A vacuum gripper lifts 7 kg cartons; the arm allows about 3 kg for the whole gripper. This is its open-topped housing. Datum: centre of its underside.

- Below: twelve suction cups, G1/8, at x ±41, ±123 and y 0, ±55.
- Inside: two pumps, 54 × 85 × 30 mm and 12 W each, held from below by M3 screws at (±64, 0) and (±100, 0). They have no other cooling.
- An air manifold needs M3 threads at (x + 6.5, −37) and (x − 6.5, 22) for each cup column x, and at (0, 61.5) and (±82, 61.5).
- A circuit board's pillars need M3 at (±22.5, −64.5) and (±22.5, −1.5).
- On top: a gasketed lid, 280 × 160 mm, with M3 screws at (±40, ±77), (±120, ±77) and (±137, 0).
- Cardboard dust outside. 100 a year.

The pumps give off 24 W and have only this housing to cool them, so it must be metal and they must sit flat on it. Mass matters too, which leads to aluminium. At 100 a year a die-casting tool is hard to justify, so I mill a tray from 6061 plate.

It takes the lid's outline, 280 × 160 mm, and is 36 mm high. The floor is 4 mm, which gives the G1/8 cups more than four turns of thread and leaves 32 mm for the 30 mm pumps. Walls of 6 mm are just wide enough for the lid's M3 threads, which run down their middle, 7 mm deep. The tray weighs about 0.9 kg.

The pocket's corners have an 11 mm radius, so a 20 mm cutter clears them in a sweep. The pumps' screws pass through 3.4 mm holes; manifold and pillars screw straight into the floor.

The part in build123d (millimetres):

```python
"""Gripper body. The tray is the pumps' heat sink; their exhaust sweeps it and leaves by a silencer in the lid."""

import math
from build123d import *

PITCH = {3: 0.5, 4: 0.7, 5: 0.8, 6: 1, 8: 1.25, 10: 0.75, 16: 1.5, 20: 2.5, 22: 1.5, 25: 1.5}
CLEAR = {3: 3.4, 4: 4.5, 5: 5.5, 6: 6.6, 8: 9}
SHORT_THREAD = 7  # depth of blind M3 and M4 threads
G_EIGHTH, G_EIGHTH_PITCH = 9.73, 0.907  # ISO 228 G1/8
PITCH[G_EIGHTH] = G_EIGHTH_PITCH
GRIPPER_LENGTH = 280
GRIPPER_WIDTH = 160
GRIPPER_HEIGHT = 36
GRIPPER_CORNER = 6
GRIPPER_WALL = 6
GRIPPER_FLOOR = 4
POCKET_CORNER = 11
CUP_PITCH = (82, 55)
CUPS = [(CUP_PITCH[0] * (i - 1.5), CUP_PITCH[1] * j) for i in range(4) for j in (-1, 0, 1)]
LID_SCREWS = [(i * (GRIPPER_LENGTH - 40) / 6, j * (GRIPPER_WIDTH - GRIPPER_WALL) / 2) for i in (-3, -1, 1, 3) for j in (-1, 1)] + \
             [(i * (GRIPPER_LENGTH - GRIPPER_WALL) / 2, 0) for i in (-1, 1)]
MANIFOLD_SCREWS = [(x + side * 6.5, y) for x, _ in CUPS[::3] for side, y in ((1, -37), (-1, 22))] + [(i * CUP_PITCH[0], CUP_PITCH[1] + 6.5) for i in (-1, 0, 1)]
PUMPS_AT, PUMP_SCREWS = [(side * CUP_PITCH[0], 0) for side in (-1, 1)], [(-18, 0), (18, 0)]  # from the middle of the head
TOOL_BOARD_AT = (0, -33)
TOOL_BOARD_SCREWS = [(x, y) for x in (-22.5, 22.5) for y in (-31.5, 31.5)]
FROM_FACE = (Align.CENTER, Align.CENTER, Align.MIN)
INTO_FACE = (Align.CENTER, Align.CENTER, Align.MAX)


def level(z):
    return Plane.XY.offset(z)


def drill(face, points, diameter, depth):
    """Holes into a face; a negative depth goes the other way."""
    with Locations(*[face.location * Pos(*p) for p in points]):
        Cylinder(diameter / 2, abs(depth), align=INTO_FACE if depth > 0 else FROM_FACE, mode=Mode.SUBTRACT)


def tap_drill(thread):
    return round((thread - PITCH[thread]) * 20) / 20


def tap_blind(face, points, thread, depth):
    drill(face, points, thread, depth)
    drill(face, points, tap_drill(thread), depth + math.copysign(2 * PITCH[thread], depth))


def gripper_rim():
    with BuildSketch() as outline:
        RectangleRounded(GRIPPER_LENGTH, GRIPPER_WIDTH, GRIPPER_CORNER)
        RectangleRounded(GRIPPER_LENGTH - 2 * GRIPPER_WALL, GRIPPER_WIDTH - 2 * GRIPPER_WALL, POCKET_CORNER, mode=Mode.SUBTRACT)
    return outline.sketch


def floor_holes():
    """For the pumps' screws."""
    return [(x0 + x, y0 + y) for x0, y0 in PUMPS_AT for x, y in PUMP_SCREWS]


def floor_threads():
    return MANIFOLD_SCREWS + [(TOOL_BOARD_AT[0] + x, TOOL_BOARD_AT[1] + y) for x, y in TOOL_BOARD_SCREWS]


floor = level(GRIPPER_FLOOR)
with BuildPart() as body:
    extrude(gripper_rim(), GRIPPER_HEIGHT)
    with BuildSketch():
        RectangleRounded(GRIPPER_LENGTH, GRIPPER_WIDTH, GRIPPER_CORNER)
    extrude(amount=GRIPPER_FLOOR)
    drill(floor, CUPS, G_EIGHTH, GRIPPER_FLOOR)
    drill(floor, floor_holes(), CLEAR[3], GRIPPER_FLOOR)
    drill(floor, floor_threads(), 3, GRIPPER_FLOOR)
    tap_blind(level(GRIPPER_HEIGHT), LID_SCREWS, 3, SHORT_THREAD)

result = body.part
```
